On each side of a mower, one actuator raises the cutting deck through two cranks. The part wanted here links the two cranks so that both ends of the deck rise together.

Datum: the front crank pin. The rear pin is 466 mm behind it at the same height, and both lie crosswise. Each pin turns in a bush inside a steel sleeve, 20.8 mm in diameter and 47 mm long, which will be welded into this part. The actuator's eye sits 275 mm behind the datum and 69 mm above the line of the pins, between two steel cheeks welded to the part's sides. It pushes nearly along the part with 2.2 kN in work, and 6 kN if it stalls. The part swings slowly in the open. Quantity: 600 a year, two per machine.

The push acts 69 mm above the pins, so the part is bent as well as pushed. At stall the pins answer with 6 kN x 69 / 466 = 0.89 kN. At the eye that makes 0.89 x 275 = 244 N m.

A square tube of 31.75 x 2 mm has about 2,100 mm³, which gives 116 MPa. The direct push adds 25 MPa. The sum of about 140 MPa suits mild steel, with a factor of 1.7 at a load that only a jam produces. Flat sides also give the cheeks a straight weld.

The tube is sawn square at 498 mm, 16 mm past each pin. Two 21 mm crosswise holes are drilled in one jig, 466 mm apart. They let the sleeves in with 0.2 mm play, and leave 5.5 mm of tube at each end. The sleeves, not the thin walls, carry the pins.

The model, in CadQuery:

```python
"""Coupling bar. It runs rearward along z; the origin is the middle of its front end, 16 mm ahead of the front crank pin."""

import cadquery as cq

BAR = (31.75, 31.75, 2)
CRANK_YS = (-243, 223)
BAR_PIN_D = 12
SLEEVE_WALL = 2.5
BUSH_WALL = 2
CRANK_SPAN, BAR_END = CRANK_YS[1] - CRANK_YS[0], 16


def box_tube(section, length):
    """Box tube along z from 0."""
    w, h, wall = section
    outer = cq.Workplane("XY").rect(w, h).extrude(length).edges("|Z").fillet(2 * wall)
    inner = (
        cq.Workplane("XY")
        .rect(w - 2 * wall, h - 2 * wall)
        .extrude(length)
        .edges("|Z")
        .fillet(wall)
    )
    return outer.cut(inner)


def sleeve_d(pin_d):
    return pin_d + 2 * (BUSH_WALL + SLEEVE_WALL)


def make_coupling_bar():
    sleeve_holes = (
        cq.Workplane("YZ")
        .pushPoints([(0, z) for z in (BAR_END, BAR_END + CRANK_SPAN)])
        .circle(sleeve_d(BAR_PIN_D) / 2)
        .extrude(BAR[0], both=True)
    )
    return box_tube(BAR, CRANK_SPAN + 2 * BAR_END).cut(sleeve_holes)


result = make_coupling_bar()
```
